- Needed: 800 a year, to close the side of a painting robot's elbow housing, through which a motor is serviced.
- Datum: the elbow axis; x along the forearm, z up.
- The housing's faced seat has the corners (x, z, radius): (−85, −176, 32), (0, −178, 200), (320, −156, 200), (596, −156, 28), (596, 156, 28), (320, 156, 40), (190, 126, 40), (0, 120, 30), (−85, 76, 28).
- In the seat: 22 M6 threads, evenly spaced 8.5 mm inside that outline from z = 0 at the front, and a 3 mm O-ring cord in a groove 18 mm inside it.
- Outside, M6 screws hold hose clips at x = 85 and 530, z = −46 and 9, and at x = 560, z = 41 and 77; and a hose bracket at x = 185 and 280, z = 22 and 94.
- 2 kPa inside; paint and solvent outside.

The lid covers about 0.205 m², so 2 kPa pushes it off with 410 N, or 19 N a screw. Strength is easy; it must stay flat against the cord between screws about 85 mm apart.

A flat 4 mm sheet of 5052-H32 does that. It is laser-cut and painted on the outside only, with no bends; the inside and the seats of the 22 screw heads are masked and stay bare, so that no paint creeps under the screws or parts the lid from the housing's earth. The groove is in the housing, so the lid lies metal on metal and the screws can be tightened fully without crushing the seal.

The outline follows the seat exactly, and the 22 holes are 6.6 mm. The hose equipment needs ten threads, but 4 mm of aluminium would give an M6 only four turns, which wear out when hoses are changed. I cut 8.7 mm holes there and press in self-clinching steel nuts from the inside. The screws' pull then seats the nuts more firmly, and the outer face stays flat under clips and bracket.

CAD program (CadQuery, mm):

```python
"""Elbow lid, drawn flat: y here is the brief's z, and the lid's inside lies on z = 0."""

import math
import cadquery as cq

LID = [(-85, -176, 32), (0, -178, 200), (320, -156, 200), (596, -156, 28), (596, 156, 28), (320, 156, 40), (190, 126, 40), (0, 120, 30), (-85, 76, 28)]
LID_SEAL = dict(screws=8.5, count=22)
THIN = 4
CLEAR = {6: 6.6}
CLINCH_HOLE = 8.7  # for a self-clinching nut M6


def corners(points):
    """Each corner of a polygon, the ways to its neighbours, and its radius."""
    for before, here, after in zip([points[-1], *points], points, [*points[1:], points[0]]):
        p = cq.Vector(*here[:2])
        yield p, (cq.Vector(*before[:2]) - p).normalized(), (cq.Vector(*after[:2]) - p).normalized(), here[2]


def outline(points):
    """The edges round corners (x, y, radius)."""
    stops = []
    for p, a, b, r in corners(points):
        half = a.getAngle(b) / 2
        stops.append((p + a * (r / math.tan(half)), p + (a + b).normalized() * (r / math.sin(half) - r), p + b * (r / math.tan(half))) if r else (p,))
    edges = []
    for here, after in zip(stops, [*stops[1:], stops[0]]):
        edges += [cq.Edge.makeThreePointArc(*here)] if len(here) > 1 else []
        edges.append(cq.Edge.makeLine(here[-1], after[0]))
    return edges


def inset(points, by):
    """An anticlockwise polygon with all its sides moved inward."""
    moved = []
    for p, a, b, r in corners(points):
        m, n = cq.Vector(a.y, -a.x), cq.Vector(-b.y, b.x)
        q = p + (m + n) * (by / (1 + m.dot(n)))
        moved.append((q.x, q.y, r and max(r - by, 5)))
    return moved


def spaced(points, count):
    """Places evenly round an outline, from its first corner, which is sharp."""
    edges = outline(points)
    step = sum(edge.Length() for edge in edges) / count
    places, passed = [], 0
    for edge in edges:
        length = edge.Length()
        while len(places) < count and len(places) * step < passed + length:
            p = edge.positionAt((len(places) * step - passed) / length)
            places.append((round(p.x, 1), round(p.y, 1)))
        passed += length
    return places


SCREW_LINE = inset(LID, LID_SEAL["screws"])
# The first screw stands where the x axis leaves the line, on the side between corners 3 and 4
LID_SCREWS = spaced([(SCREW_LINE[4][0], 0, 0), *SCREW_LINE[4:], *SCREW_LINE[:4]], LID_SEAL["count"])
HOSE_CLIPS, LINE_CLIPS = [(x, z) for z in (-46, 9) for x in (85, 530)], [(560, z) for z in (77, 41)]  # their screws
UNION_SCREWS = [(x, z) for x in (185, 280) for z in (22, 94)]
LID_NUTS = HOSE_CLIPS + LINE_CLIPS + UNION_SCREWS

result = (
    cq.Workplane("XY")
    .add(cq.Wire.assembleEdges(outline(LID)))
    .toPending()
    .pushPoints(LID_SCREWS)
    .circle(CLEAR[6] / 2)
    .pushPoints(LID_NUTS)
    .circle(CLINCH_HOLE / 2)
    .extrude(THIN)
)
```
